- Four of these carry the iron base of a wafer saw on its tube frame. At 100 machines a year that is 400 pieces.
- Below is the flat top of a 50 mm square steel tube with a 3 mm wall and 3 mm corner radii. The tube gets no hole here. Under one of the four it ends 11 mm short, against a side tube of the same height.
- Two of the four stand on the front tube. There a flat 1.5 mm roof sheet is screwed down later, which laps 4 mm onto the tube's top from behind.
- Above lies a rubber block, 40 × 56 mm, its long side along the tube, with a 17 mm hole in the middle.
- A shoulder screw comes down through the rubber. Its 16 mm shoulder stops on top of this part. Its M12 end reaches 18 mm further, and the first 4 mm of that has no thread.
- The base and all that stands on it weigh about 400 kg. If the frame twists, two diagonal points may carry everything, 2 kN each.
- The base's height can follow this part.

The 3 mm tube wall can't hold an M12 thread, so this part has to bring the thread with it. The screw reaches 18 mm below its shoulder. A 20 mm plate takes all of that, with 14 mm in thread, and leaves 2 mm before the tip would meet the tube.

In plan it matches the rubber, 40 × 56 mm, so the block is supported to its edges. At 2 kN the pressure is 2,000 / (40 × 56 − 227) = 1 MPa. Across the tube, 40 mm on 50 leaves 5 mm each side for a weld bead, and the pad's edge stays on the flat, 2 mm from the corner radius. On the front tube the roof sheet takes 4 mm of the rear 5, and a bead in the last 1 mm would hold the sheet up. So the two front pads are welded along their front and ends only, and the end beads stop where the rear corners begin. The load presses the pads down, so three sides are enough. One pad crosses the seam to the side tube, so the weld there must be ground flush first.

It is S235, which welds to the frame and is painted with it. The outline is laser-cut from plate with 5 mm corner radii. The hole is drilled and tapped M12 right through. The shoulder lands on the steel round it, so tightening the screw doesn't crush the rubber.

The part in CadQuery (millimetres):

```python
"""Base pad."""

import cadquery as cq

DECK = 390
BASE_Z = (420, 590)
ISOLATOR = 10

result = (
    cq.Workplane("XY")
    .rect(2 * 20, 2 * 28)
    .extrude(BASE_Z[0] - ISOLATOR - DECK)
    .edges("|Z")
    .fillet(5)
    .faces(">Z")
    .workplane(origin=(0, 0, 0))
    .hole(12)
)
```
